- Seals a removable service cover on the side of a CNC rotary table's housing against coolant and chips, to IP54.
- Cover: flat steel, 396 x 185 x 2 mm. Its centre is the datum, x to the right.
- Screws: ten M5, at x = ±63.7 and ±191 with y = ±85.5 mm, and at x = ±191 with y = 0.
- A washer 10 mm across and 1 mm thick lies round each screw between cover and seat, and sets the gap.
- Opening to be sealed: 336 x 146 mm, 16 mm corners, centred at x = -9 mm.
- Seat: machined flat, but a joint between two castings crosses it at x = 181 mm, where a slight step is possible.
- Room: rails at y = ±93.5 mm, an end wall at x = 199 mm.
- The cover comes off for oil changes and backlash setting, and the seal must go back with it.
- Quantity: 60 a year.

A thin cover on ten spaced screws cannot press hard on a solid rubber sheet, and the seat may have a step at the casting joint. Closed-cell nitrile foam follows both, and resists oil and coolant. It is 1.5 mm thick; the washers stop the cover at 1 mm, so it is squeezed by a third however hard the screws are tightened.

The frame is 396 x 184 mm, 1.5 mm clear of each rail. Its 360 x 150 mm window stands back at least 2 mm from the opening, so the foam lies wholly on the seat. The right-hand strip starts at x = 180 mm and so covers the casting joint.

Ten 10 mm holes hold the washers in place while the cover goes on. They sit towards the outer edge, which leaves an unbroken strip at least 5.5 mm wide inside them to do the sealing.

One side is sticky, so the gasket stays put when the cover is removed. A knife plotter cuts it without a die, which 60 a year would not repay. It must not be laser cut: closed-cell nitrile foam is usually blended with PVC, which gives off toxic, corrosive hydrogen chloride when burnt.

The model, in CadQuery:

```python
"""Access gasket."""

import cadquery as cq


def border(width, height, across, up):
    """Evenly spaced places round a rectangle."""
    return [(width * (i / (across - 1) - 0.5), height * (j / (up - 1) - 0.5))
            for i in range(across) for j in range(up) if i in (0, across - 1) or j in (0, up - 1)]


WASHER = {5: (5.3, 10, 1), 6: (6.4, 12, 1.6), 8: (8.4, 16, 1.6)}
GASKET, SPACER_D = 1.5, WASHER[5][1]  # foam, squeezed down to the washers that lie in its holes
EDGE = 10
ACCESS_SIZE = (396, 185)
ACCESS_SCREWS = border(382, 171, 4, 3)


def make_plate(size, corner, thickness):
    return (
        cq.Workplane("XY")
        .box(*size, thickness, centered=(True, True, False))
        .edges("|Z")
        .fillet(corner)
    )


window = make_plate((360, 150), EDGE, GASKET)

result = (
    make_plate((ACCESS_SIZE[0], ACCESS_SIZE[1] - 1), 2, GASKET)
    .cut(window)
    .faces(">Z")
    .workplane(origin=(0, 0, 0))
    .pushPoints(ACCESS_SCREWS)
    .hole(SPACER_D)
)
```
